The outermost length of a drone's left wing, from its joint at y 682 to the tip. Frame: x forward, y outboard, z up from the flat underside.

- Outline at y 630, 740, 825, 895, 936, 962, 980, 990: leading edge x -62, -79, -100, -127, -153, -179, -206, -228; thickness 15.6, 14, 12.2, 10.3, 8.7, 6.2, 3.4, 1.2. Trailing edge x = -263 + 0.027y.
- An 8 x 6 mm carbon tube enters from the joint at x -150, z 5.3 and ends at y 860.
- A 3 mm dowel enters 8 mm at x -186, z 4.5.
- An aileron, hinged in the underside at x -200, ends at y 943 and rises 20°. Its front edge is at x -200.5.
- Lift at 4 g: 18 N, centred 125 mm outboard of the joint.
- It must be light, and the tube's bond must be open to inspection from the joint.
- 60 a year.

At the joint the lift bends the wing with 18 x 0.125 = 2.2 N m. The carbon tube carries that at about 65 MPa, so the shell can be thin: 0.8 mm skins in PA12. I sinter it standing on its inner end, where each layer is a whole aerofoil.

Thin skins buckle before they break. Ribs stand at the joint and at y 726, 770, 814 and 858, two blades 5 mm high stiffen the upper skin, and a 1 mm web ties the tube to that skin. The hollow runs on past the last rib to y 945, inside the same 0.8 mm skins, and only the tip beyond is solid. If it ended at y 912, where the section is still 9.7 mm thick, the solid end would weigh over 20 g, too much for a part that must be light; running on saves about 10 g. That last bay needs no rib: the lift outboard of y 858 is about 5 N and bends it with 0.3 N m, which is about 0.5 MPa in the skins, and the curved upper skin buckles at over 1 MPa.

The tube slides in dry. Four straight 3 mm ways beside it, open at the inner face, take a glue nozzle and later a borescope. A 5 mm hole through every rib and a 10 mm one in the inner face let the powder out.

The wall ahead of the aileron leans forward by 22°, so that the aileron can rise its 20°.

The part in build123d (millimetres):

```python
"""Left outer wing."""

import functools
import math
from bisect import bisect
from build123d import *

SKIN = 0.8  # flying surfaces
GLUE = 0.3  # on the diameter of a bonded seat that is left as printed
RUN = 0.2
WING_Z = 8
DIHEDRAL = 3.3
WING_ROWS = [(30, -9, 21.5), (180, -14, 20.7), (340, -28, 19.3), (500, -45, 17.4), (630, -62, 15.6), (740, -79, 14), (825, -100, 12.2),
             (895, -127, 10.3), (936, -153, 8.7), (962, -179, 6.2), (980, -206, 3.4), (990, -228, 1.2)]  # y, leading edge, thickness
TRAILING_X, TRAILING_SWEEP, TRAILING_T = -263, 0.027, 0.9
NOSE_RISE, FLAT_FROM = 0.028, 0.35  # of the chord
WING_JOINTS = (58, 370, 682, 993)
WING_SOLID_Y = 950  # the tip is solid from the last section short of this, at y 945
HINGE_X = -200
HINGE_GAP = 1
HINGE_BEVEL = 22
AILERON_Y = (430, 943)
RIBS = [(59.5, 3), (100, 2), (142, 3), (166, 1), (240, 1), (305, 1), (370, 3), (432, 1), (514, 2), (583, 3), (632, 1), (682, 3), (726, 1), (770, 1),
        (814, 1), (858, 2)]  # y, thickness
WEB_T, WEB_GAP_Y, WEB_HOLES_Y = 1, (204, 230), (608, 657)  # shear webs at the spars; the pitot's lead crosses in the gap
STRINGER_H = (3.5, 5)  # on the lower and the upper skin, which they keep from buckling
STRINGERS = [(0, -70, 58, 514), (0, -138, 58, 682), (0, -167, 58, 632), (1, -48, 58, 370), (1, -75, 142, 583), (1, -127, 58, 770), (1, -150, 58, 514),
             (1, -173, 58, 858)]  # skin, x, from, to
GLUE_WAY_D, GLUE_WAY_Z, GLUE_WAY_ASIDE = 3, 2.5, 2.2  # four ways round each spar, for a nozzle and a borescope
NOSE_VENT_AT = (-55, 10)  # x, z; lets the powder out of the cells ahead of the joiner
SPAR = (-102, 8.1, 14, 12, 41, 585)  # x, z, outside, bore, from, to
TIP_SPAR = (-150, 5.3, 8, 6, 511, 860)
JOINER_X, JOINER_Z, JOINER_D, JOINER_L = -84, 23.5, 10, 280
SLEEVE_D, SLEEVE_L = 14.4, 15  # the joiner's seat is all in the inner wing, whose sleeve reaches into the root rib
DOWEL_AT = (-186, 4.5)  # x, z at the wing's joints
LEAD_X, LEAD_Z = -119, 8
PITOT_AT, PITOT_D = (-45, 240, 7.5), 8
LAMP_AT, LAMP_D, LAMP_L = (-140, 160), 6, 7
WING_SERVO = (30, 10, 32, 8, 10, 10)
TAB_T = 1.5
TAB_L = 5.5
ARM_PLANE = 3
FLAP_BAY_Y = 180
AILERON_BAY_Y = 452
SERVO_X = -146
SERVO_Z = 4
FRAME_T = 5
BAY_X, BAY_Y = (-30, 28), (-7, 41)  # the opening under a wing servo, from its arm
X, Y, Z = Vector(1, 0, 0), Vector(0, 1, 0), Vector(0, 0, 1)
CUT, KEEP = Mode.SUBTRACT, Mode.INTERSECT
WINGS = {s: Pos(0, 0, WING_Z) * Rot(s * DIHEDRAL, 0, 0) for s in (1, -1)}


def block(x, y, z, mode=Mode.ADD):
    """A box between two values along each axis."""
    with Locations(tuple(sum(span) / 2 for span in (x, y, z))):
        Box(*(abs(b - a) for a, b in (x, y, z)), mode=mode)


def boss(start, way, d, length, mode=Mode.ADD):
    """A round from start along way."""
    with Locations(Plane(start, z_dir=way)):
        Cylinder(d / 2, length, align=(Align.CENTER, Align.CENTER, Align.MIN), mode=mode)


def bore(start, way, d, length, lead=0.0):
    """A hole from start along way, with a lead-in."""
    boss(start, way, d, length, CUT)
    if lead:
        with Locations(Plane(start, z_dir=way)):
            Cone(d / 2 + lead, d / 2, lead, align=(Align.CENTER, Align.CENTER, Align.MIN), mode=CUT)


def around(centre, size):
    return centre - size / 2, centre + size / 2


def facing(at, way, x_dir=None):
    """The place of a part whose z points along way."""
    return Plane(at, x_dir=x_dir, z_dir=way).location


def point(place, at=(0, 0, 0)):
    return (place * Pos(at)).position


def heading(place, way):
    return point(place, way) - place.position


def side_prism(outline, grow=0.0, width=300):
    """An outline in x and z, drawn across the aircraft."""
    with BuildPart() as prism:
        with BuildSketch(Plane.XZ):
            Polygon(*outline, align=None)
            if grow:
                offset(amount=grow, kind=Kind.INTERSECTION)
        extrude(amount=width / 2, both=True)
    return prism.part


def plan_prism(x, width, corner, z):
    """A rounded rectangle on the centre line, between two heights."""
    with BuildPart() as prism:
        with BuildSketch(Plane.XY.offset(z[0])):
            with Locations((sum(x) / 2, 0)):
                RectangleRounded(x[1] - x[0], width, corner)
        extrude(amount=z[1] - z[0])
    return prism.part


def even(rows, count):
    """Rows at even steps, on curves that pass through the given ones and never overshoot them."""
    steps = [math.hypot(b[0] - a[0], max(abs(v - u) for u, v in zip(a[1:4], b[1:4]))) for a, b in zip(rows, rows[1:])]
    rates = [[(v - u) / h for u, v in zip(a, b)] for a, b, h in zip(rows, rows[1:], steps)]
    slopes = [rates[0], *([2 * p * q / (p + q) if p * q > 0 else 0 for p, q in zip(a, b)] for a, b in zip(rates, rates[1:])), rates[-1]]
    out = []
    for i in range(count):
        s, k = i * sum(steps) / (count - 1), 0
        while k < len(steps) - 1 and s > steps[k]:
            s, k = s - steps[k], k + 1
        t, h = s / steps[k], steps[k]
        out.append([(1 + 2 * t) * (1 - t) ** 2 * a + t * (1 - t) ** 2 * h * p + t * t * (3 - 2 * t) * b + t * t * (t - 1) * h * q
                    for a, b, p, q in zip(rows[k], rows[k + 1], slopes[k], slopes[k + 1])])
    return out


def row_at(rows, station):
    """The row at a station between two others."""
    k = bisect([row[0] for row in rows], station)
    a, b = rows[k - 1], rows[k]
    return [u + (v - u) * (station - a[0]) / (b[0] - a[0]) for u, v in zip(a, b)]


def foil_point(row, u, face, flat):
    """On the lower (0) or upper (1) face at u of the chord: NACA four-digit thickness, symmetric or over a flat underside."""
    y, leading, trailing, thick = row
    t = 10 * thick * (0.2969 * u**0.5 - 0.126 * u - 0.3516 * u**2 + 0.2843 * u**3 - 0.1036 * u**4) + TRAILING_T * u
    low = NOSE_RISE * (leading - trailing) * max(0, 1 - (u / FLAT_FROM) ** 0.5) ** 2 if flat else -t / 2
    return Vector(leading + (trailing - leading) * u, y, low + face * t)


def foil(row, flat=False):
    """An aerofoil across y."""
    upper = [-k / 9 for k in range(9, -1, -1)]
    lower = [k / 5 * FLAT_FROM**0.5 for k in range(1, 6)] if flat else [k / 9 for k in range(1, 10)]
    points = [foil_point(row, s * s, s < 0, flat) for s in upper + lower]
    ends = [points[-1], *([foil_point(row, 1, 0, flat)] if flat else []), points[0]]
    return Wire([Edge.make_spline(points, parameters=upper + lower), *(Edge.make_line(a, b) for a, b in zip(ends, ends[1:]))])


def foil_room(row, wall, flat=False):
    """The hollow of an aerofoil, from just behind its nose to where its skins run together."""
    chord, thick = row[1] - row[2], row[3]
    first, last = (max(1.25 * wall / thick, (2.5 * wall / chord) ** 0.5)), (1 - min(1.9 * wall / thick, 0.5)) ** 0.5
    faces = []
    for face in (0, 1):
        points = []
        for s in (first + (last - first) * k / 7 for k in range(8)):
            p, q = foil_point(row, s * s, face, flat), foil_point(row, s * s + 0.001, face, flat)
            points.append(p + Z * (1 - 2 * face) * wall * (q - p).length / (p.X - q.X))
        faces.append(Edge.make_spline(points, parameters=list(range(8))))
    low, high = faces
    return Wire([low, Edge.make_line(low @ 1, high @ 1), high, Edge.make_line(high @ 0, low @ 0)])


def trailing_x(y):
    return TRAILING_X + TRAILING_SWEEP * y


WING_SECTIONS = [(y, leading, trailing_x(y), thick) for y, leading, thick in even(WING_ROWS, 26)]


@functools.cache
def wing_body():
    return Solid.make_loft([foil(row, True) for row in WING_SECTIONS])


@functools.cache
def wing_room():
    """Inside the skins, ahead of the rear web."""
    with BuildPart() as room:
        add(Solid.make_loft([foil_room(row, SKIN, True) for row in WING_SECTIONS if row[0] < WING_SOLID_Y]))
        add(hinge_cut(1.1, (0, 1000)), mode=CUT)
    return room.part


def hinge_cut(web, span):
    """All behind the rear web, which leans forward so that the surfaces can rise."""
    x, lean = HINGE_X + HINGE_GAP / 2 + web, math.tan(math.radians(HINGE_BEVEL))
    return Pos(0, sum(span) / 2) * side_prism([(x - 5 * lean, -5), (x + 25 * lean, 25), (-300, 25), (-300, -5)], width=span[1] - span[0])


def servo_holes(size):
    """The two tab holes, in the servo's frame: z is the output's axis and the case hangs below."""
    length, _, _, axis, tabs, _ = size
    return [(axis + TAB_L / 2, 0, -tabs), (axis - length - TAB_L / 2, 0, -tabs)]


def spar_hole(spar):
    x, z, d, _, start, end = spar
    return Solid.make_cylinder((d + GLUE) / 2, end - start + 1, Plane((x, start - 0.5, z), z_dir=Y))


def glue_ways(spar, span):
    """Straight from a wing length's inner face, along both sides of the spar's seams with the lower skin and with the upper web."""
    x, z, d, _, _, end = spar
    reach, ends = d / 2 + GLUE_WAY_D / 3, (span[0] - 1, min(end, span[1]) + 0.5)
    rows = [row_at(WING_SECTIONS, y) for y in ends]
    roofs = [foil_point(row, (row[1] - x) / (row[1] - row[2]), 1, True).Z - SKIN - GLUE_WAY_D / 2 - 0.4 for row in rows]
    upper = [min(roof, z + math.sqrt(reach**2 - GLUE_WAY_ASIDE**2)) for roof in roofs]
    with BuildPart() as ways:
        for heights in ((GLUE_WAY_Z, GLUE_WAY_Z), upper):
            for s in (1, -1):
                mouth, far = (Vector(x + s * math.sqrt(reach**2 - (high - z) ** 2), y, high) for y, high in zip(ends, heights))
                boss(mouth, far - mouth, GLUE_WAY_D, (far - mouth).length)
    return ways.part


def stringer(face, x, span):
    """A blade on the lower (0) or upper (1) skin."""
    rows = [row_at(WING_SECTIONS, y) for y in span]
    tops = [foil_point(row, (row[1] - x) / (row[1] - row[2]), face, True).Z + (1 - 2 * face) * (SKIN + STRINGER_H[face]) for row in rows]
    with BuildPart() as blade:
        with BuildSketch(Plane.YZ.offset(x)):
            Polygon(*zip(span, tops), *[(y, (-5, 30)[face]) for y in span[::-1]], align=None)
        extrude(amount=SKIN / 2, both=True)
    return blade.part


def joiner_line():
    """The level joiner, in the wing's frame: its middle and its heading."""
    back = WINGS[1].inverse()
    return point(back, (JOINER_X, 0, JOINER_Z)), heading(back, Y)


def sleeve_axis():
    """Where the joiner's sleeve leaves the inner wing, in the wing's frame."""
    middle, along = joiner_line()
    return Vector(JOINER_X, WING_JOINTS[0], (middle + along * (WING_JOINTS[0] - SLEEVE_L / 2)).Z)


def sleeve_mouth():
    """How far from the joiner's middle its seat begins."""
    middle, along = joiner_line()
    return (WING_JOINTS[0] - SLEEVE_L - middle.Y) / along.Y


@functools.cache
def wing_length(k):
    """The left wing between two of its joints: skins, stringers, rear web, ribs, servo bays."""
    span = WING_JOINTS[k], WING_JOINTS[k + 1]
    bays = [y for y in (FLAP_BAY_Y, AILERON_BAY_Y) if span[0] < y < span[1]]
    middle, along = joiner_line()
    with BuildPart() as framing:
        for face, x, start, end in STRINGERS:
            if start < span[1] and end > span[0]:
                add(stringer(face, x, (max(start, span[0]), min(end, span[1]))))
        for y in bays:
            block([SERVO_X + x for x in BAY_X], [y + v for v in BAY_Y], (-5, 12), CUT)
            for x, _, _ in servo_holes(WING_SERVO):
                block(around(SERVO_X + x, 4), (y + ARM_PLANE + 1, y + 39), (SERVO_Z + TAB_T / 2 + FRAME_T, 30))  # seats of the servo frame
        for y, t in (rib for rib in RIBS if span[0] <= rib[0] <= span[1]):
            block((-300, 0), around(y, t), (-5, 30))
        for (x, z, d, *_), ends in ((SPAR, (0, WEB_GAP_Y[0])), (SPAR, (WEB_GAP_Y[1], SPAR[5])), (TIP_SPAR, (TIP_SPAR[4] + 3, RIBS[-1][0]))):
            block(around(x, WEB_T), ends, (z + (d + GLUE) / 2 + 0.1, 30))  # each spar is bonded to the lower skin and to this web
        block(around(SPAR[0], 22), (SPAR[5] - 12, SPAR[5] + 2), (-5, 30))  # sockets that stop the spars' ends
        for y in TIP_SPAR[4:]:
            block(around(TIP_SPAR[0], 15), around(y, 5), (-5, 30))
        block(around(SPAR[0], WEB_T), (SPAR[5], WING_JOINTS[2]), (-5, 30))
        for y in span:
            boss((DOWEL_AT[0], y - 10, DOWEL_AT[1]), Y, 5.5, 20)
        if k == 0:
            boss(middle, along, JOINER_D + 2.6, JOINER_L / 2 + 5)
            block(around(JOINER_X, 2), (0, JOINER_L / 2), (-5, 30))
            block((SPAR[0] - 2, JOINER_X + 3), (JOINER_L / 2 - 12, JOINER_L / 2 + 2), (-5, 30))  # leads the joiner's end into the spar
            boss((*LAMP_AT, -1), Z, LAMP_D + 3, LAMP_L - 1)
            block((PITOT_AT[0] - 2, 0), around(PITOT_AT[1], PITOT_D + 5), (-5, 30))  # solid nose, which the left wing has bored for the pitot
    with BuildPart() as room:
        add(wing_room())
        block((-300, 0), span, (-5, 30), KEEP)
        add(framing.part, mode=CUT)
    with BuildPart() as ways:
        for spar in (spar for spar in (SPAR, TIP_SPAR) if spar[4] < span[1] and spar[5] > span[0]):
            add([spar_hole(spar), glue_ways(spar, span)])
        for y in (y for y in span if y < WING_JOINTS[-1]):
            boss((DOWEL_AT[0], y - 8.5, DOWEL_AT[1]), Y, 3 + GLUE, 17)  # blind, so that the dowel stays in the joint
        boss((LEAD_X, 0, LEAD_Z), Y, 10, WING_JOINTS[2] + 10)  # leads, and the way out for powder
        boss((NOSE_VENT_AT[0], 0, NOSE_VENT_AT[1]), Y, 7, JOINER_L / 2 + 5)
        boss((-168, WING_JOINTS[2] - 10, 5), Y, 5, RIBS[-1][0] - WING_JOINTS[2] + 20)
        for y in WEB_HOLES_Y:
            boss((SPAR[0] - 2, y, SPAR[1]), X, 6, 4)  # powder
        for y in bays:
            add(Pos(0, y + sum(BAY_Y) / 2) * plan_prism([SERVO_X + x for x in BAY_X], BAY_Y[1] - BAY_Y[0], 3, (-2, 2)))
    with BuildPart() as wing:
        add(wing_body())
        block((-300, 0), span, (-5, 30), KEEP)
        add(hinge_cut(0, (0, AILERON_Y[1] + 1)), mode=CUT)
        add(room.part, mode=CUT)
        add(ways.part, mode=CUT)
        if k == 0:
            boss(sleeve_axis(), -Y, SLEEVE_D, SLEEVE_L)
            mouth = sleeve_mouth() - 0.4
            bore(middle + along * mouth, along, JOINER_D + RUN, JOINER_L / 2 + 0.3 - mouth, 1)
            with Locations(facing(middle + along * (JOINER_L / 2 + 0.3), along)):  # the drill's point
                Cone((JOINER_D + RUN) / 2, 0.5, 2.8, align=(Align.CENTER, Align.CENTER, Align.MIN), mode=CUT)
            bore((*LAMP_AT, 0), Z, LAMP_D + GLUE, LAMP_L)
    return wing.part


result = wing_length(2)
```
